A NEMA 5-20R outlet accepts two kinds of plug, and its neutral contact must grip both. The 15 A plug's blade lies along x and the 20 A plug's lies along y, in a slot stem that reaches y = 6.35. Blades are 6.35 mm wide and 1.4 to 1.5 mm thick, and friction needs 12 N or more on a face.

With the 15 A blade's centre as datum, the chamber spans x -5.0 to +5.5 and y -5.7 to +5.2. Behind the panel's front, a cap supports the contact at 17.5 mm and ribs hold it at 12.4 mm. A common copper wire of 3.1 mm runs along x at y = -0.2, 25.5 mm deep, and must be joined permanently to every contact in the row. Each contact carries up to 20 A. Production is 96,000 a year.

Two blade directions call for sprung faces on two axes. I form three leaves from one 0.8 mm strip of tinned phosphor bronze.

A U-shaped band, 5 mm high, fits between cap and ribs. Its wings carry two leaves that close along x on the 20 A plug's blade, with an estimated 13 N each. The web carries the third, which presses along y on the 15 A plug's blade with about 14 N. That blade is backed by the inner edges of the first two leaves, at y = 0.7. Those edges are cut away by 1 mm at the tips, as a lead-in. The forces are still to be tested.

The web also runs backwards into a tail 4.8 mm wide, which curls through 270° round the wire. The curl's 3.2 mm bore lets the wire slide through a whole row before a press crimps each one. The tail's 3.8 mm² carries 20 A at 5.2 A/mm².

The part in FreeCAD (millimetres):

```python
"""Neutral contact. Three leaves for the T slot, so that either blade meets a formed, sprung face."""

import math

import FreeCAD as App
import Part
from FreeCAD import Vector

BODY_H = 17.5
STRIP = 0.8
STRIP_R = 1.6
BAND = 5
KINK = 1
STRIP_BEND = STRIP_R + STRIP / 2
# wings at x = +-half, web at y = -web, wings' end, the leaves' edges, their throat and tip
NEUTRAL_CLIP = (4.4, 2.2, 4.9, (0.7, 4.9), ((0.3, -2.5), (2, 1)))  # 13 N a leaf on a 20 A plug's cross blade
THIRD_LEAF, LEAF_LEAD = ((0.65, -2.5), (2.1, 1)), (1, 2.5)  # on the neutral's web: 14 N on a 15 A plug's blade, which the other two back
BUS_DEPTH = 25.5
CURL_R = STRIP_R
CURL = 270
CURL_END = 1

PLANES = {
    "XY": App.Rotation(),
    "XZ": App.Rotation(Vector(1, 0, 0), 90),  # normal to -y
    "YZ": App.Rotation(Vector(1, 1, 1), 120),  # normal to +x
}


def web_span(half):
    return STRIP_BEND - half, half - STRIP_BEND


def leaf_line(root, leaf, side=1):
    """Corners of the middle of a leaf, from the back of the band to the tip."""
    return [(side * out, z) for out, z in ((root, -BODY_H), (root, BAND + KINK - BODY_H), *leaf)]


def left(start, end):
    """Half the strip's thickness, to the left of the way from start to end."""
    way = (end - start).normalize()
    return Vector(-way.y, way.x, 0) * (STRIP / 2)


def strip_side(points):
    """Lines and arcs of the strip's left side along these corners, with round bends."""
    curves = []
    last = points[0] + left(points[0], points[1])
    for before, corner, after in zip(points, points[1:], points[2:]):
        way_in, way_out = (corner - before).normalize(), (after - corner).normalize()
        side_in, side_out = left(before, corner), left(corner, after)
        turn = math.copysign(STRIP_BEND, way_in.cross(way_out).z)
        reach = STRIP_BEND * math.tan(way_in.getAngle(way_out) / 2)
        start = corner - way_in * reach + side_in
        end = corner + way_out * reach + side_out
        center = corner - way_in * reach + side_in * (turn / (STRIP / 2))
        middle = center - (side_in + side_out).normalize() * (turn - STRIP / 2)
        curves += [Part.LineSegment(last, start), Part.Arc(start, middle, end)]
        last = end
    curves.append(Part.LineSegment(last, points[-1] + left(points[-2], points[-1])))
    return curves


def extrude_outline(plane, curves, span):
    """Solid within a closed outline; span lies along the plane's normal."""
    face = Part.Face(Part.Wire([curve.toShape() for curve in curves]))
    solid = face.extrude(Vector(0, 0, span[1] - span[0]))
    rotation = PLANES[plane]
    solid.Placement = App.Placement(rotation.multVec(Vector(0, 0, span[0])), rotation)
    return solid


def strip(plane, corners, span):
    """Strip along these corners; span lies along the plane's normal."""
    points = [Vector(x, y, 0) for x, y in corners]
    there = strip_side(points)
    back = strip_side(points[::-1])
    tip = Part.LineSegment(there[-1].EndPoint, back[0].StartPoint)
    root = Part.LineSegment(back[-1].EndPoint, there[0].StartPoint)
    return extrude_outline(plane, there + [tip] + back + [root], span)


def contact(clip):
    half, web, ear, (near, far), leaf = clip
    part = strip("XY", [(-half, ear), (-half, -web), (half, -web), (half, ear)], (-BODY_H, BAND - BODY_H))
    for side in (-1, 1):
        part = part.fuse(strip("XZ", leaf_line(half, leaf, side), (-far, -near)))
    return part


def tail(web, span):
    """Strip from the back of the band down to the bus, which ends in a curl."""
    y, z = CURL_R + STRIP / 2 - web, -BUS_DEPTH  # the curl's middle
    outer, inner = CURL_R + STRIP, CURL_R
    turn = math.radians(180 + CURL / 2)

    outer_top = Vector(y - outer, -BODY_H, 0)
    outer_start = Vector(y - outer, z, 0)
    outer_middle = Vector(y + outer * math.cos(turn), z + outer * math.sin(turn), 0)
    outer_end = Vector(y, z + outer, 0)
    outer_tip = Vector(y - CURL_END, z + outer, 0)
    inner_tip = Vector(y - CURL_END, z + inner, 0)
    inner_end = Vector(y, z + inner, 0)
    inner_middle = Vector(y + inner * math.cos(turn), z + inner * math.sin(turn), 0)
    inner_start = Vector(y - inner, z, 0)
    inner_top = Vector(y - inner, -BODY_H, 0)

    curves = [
        Part.LineSegment(outer_top, outer_start),
        Part.Arc(outer_start, outer_middle, outer_end),
        Part.LineSegment(outer_end, outer_tip),
        Part.LineSegment(outer_tip, inner_tip),
        Part.LineSegment(inner_tip, inner_end),
        Part.Arc(inner_end, inner_middle, inner_start),
        Part.LineSegment(inner_start, inner_top),
        Part.LineSegment(inner_top, outer_top),
    ]
    return extrude_outline("YZ", curves, span)


half, web, _, (near, _), (_, (_, tip)) = NEUTRAL_CLIP
lead_corners = [
    Vector(-half, near, tip - LEAF_LEAD[1]),
    Vector(-half, near + 2 * LEAF_LEAD[0], tip + LEAF_LEAD[1]),
    Vector(-half, near, tip + LEAF_LEAD[1]),
]
lead = Part.Face(Part.makePolygon(lead_corners + lead_corners[:1])).extrude(Vector(2 * half, 0, 0))
result = (
    contact(NEUTRAL_CLIP)
    .cut(lead)
    .fuse(strip("YZ", leaf_line(web, THIRD_LEAF, -1), web_span(half)))
    .fuse(tail(web, web_span(half)))
    .removeSplitter()
)
Part.show(result)
```
